- Carries a robot's drive wheel and passes the reducer's torque to it.
- Datum: the reducer's mounting face; distances run outward.
- Reducer shaft: 22 diameter with a 6 mm round-ended key at 16 to 48, from a 27 diameter shoulder at 12 to its tip at 50. It must carry no wheel load and must not locate this part endways.
- Two ball bearings, 40 x 62 x 12, lie at 18 to 30 and 46 to 58, with a loose sleeve between their inner rings.
- The wheel rim seats at 72, centres in a 40 bore and takes six M8 x 22 screws on a 62 circle. Their heads bear at 84.
- Loads: 970 N at the tyre's middle, at 59; torque up to 95 N m, both ways.
- 2,000 a year.

The wheel's load line at 59 falls only 7 outside the outer bearing's middle, so bending is small and torque decides. I turn a hollow axle from C45 and blacken it.

Its 22 bore slides over the reducer shaft, with a broached keyway. At 95 N m the key sees 95 / 0.011 = 8.6 kN, about 130 MPa on the straight part of its flank, which C45 takes.

The bearing seat is 40.01, a light press. A 45 shoulder at 58 meets only the outer bearing's inner ring, and a circlip groove ending at 18 closes the stack. So the bearings alone locate the axle. To keep it off the reducer I counterbore the inner end, 30 wide and 1.5 deep, facing the 27 shoulder.

Outside, an 80 flange 12 thick has six M8 threads tapped through, and the screws hold over 10 mm. A 39.96 spigot centres the rim.

The part in FreeCAD (millimetres):

```python
"""Axle."""

import math
import FreeCAD as App
import Part
from FreeCAD import Vector

UP = Vector(0, 0, 1)
PRESS = 0.02  # interference of the bearings in their housing; on the axle they have half as much
KEYS = {14: (5, 2.3), 15: (5, 2.3), 22: (6, 2.8), 35: (10, 3.3)}  # DIN 6885 by shaft: width, depth in the hub
WHEEL_W = 50
TRACK = 850
ROCKER_Y = 366
RIM_AT = TRACK / 2 - WHEEL_W / 2 - ROCKER_Y
WHEEL_BEARING, WHEEL_BEARING_AT = (40, 62, 12), (18, 46)  # 6908
AXLE_SHOULDER_D = 45
AXLE_RELIEF = (30, 1.5)  # clear of the shoulder on the reducer's shaft, so that only its own bearings locate the axle


def turned(*corners):
    """Revolves (diameter, z) corners about Z."""
    points = [Vector(d / 2, 0, z) for d, z in corners]
    profile = Part.Face(Part.makePolygon(points + points[:1]))
    return profile.revolve(Vector(0, 0, 0), UP, 360)


def keyway(d, start, end):
    """A hub's DIN 6885 keyway, toward +x."""
    width, depth = KEYS[d]
    return Part.makeBox(d / 2 + depth, width, end - start, Vector(0, -width / 2, start))


def polar(radius, angle):
    return radius * math.cos(math.radians(angle)), radius * math.sin(math.radians(angle))


def circle_of(pcd, count, start=0):
    return [polar(pcd / 2, start + 360 * k / count) for k in range(count)]


def tap(d, length, seats, past=8):
    """Tapped through holes."""
    return [Part.makeCylinder(d / 2, length + past, seat, -UP) for seat in seats]


def level(z, spots):
    return [Vector(x, y, z) for x, y in spots]


WHEEL_SCREWS = (8, 22, level(RIM_AT + WHEEL_W, circle_of(62, 6, 30)))  # diameter, length, seats

bore, _, width = WHEEL_BEARING
seat = bore + PRESS / 2  # k5
inner, shoulder, face = WHEEL_BEARING_AT[0], WHEEL_BEARING_AT[1] + width, RIM_AT + WHEEL_W - 12
relief, gap = AXLE_RELIEF

part = turned((relief, 12), (seat - 2, 12), (seat, 13), (seat, inner - 1.85), (37.5, inner - 1.85), (37.5, inner), (seat, inner),  # groove for DIN 471
              (seat, shoulder), (AXLE_SHOULDER_D, shoulder), (AXLE_SHOULDER_D, shoulder + 2), (80, shoulder + 2), (80, face), (39.96, face), (39.96, face + 7), (38, face + 8),
              (23, face + 8), (22, face + 7.5), (22, 12.5 + gap), (23, 12 + gap), (relief, 12 + gap))
part = part.cut(keyway(22, 0, 100))
part = part.cut(tap(*WHEEL_SCREWS, past=3))

result = part
Part.show(result)
```
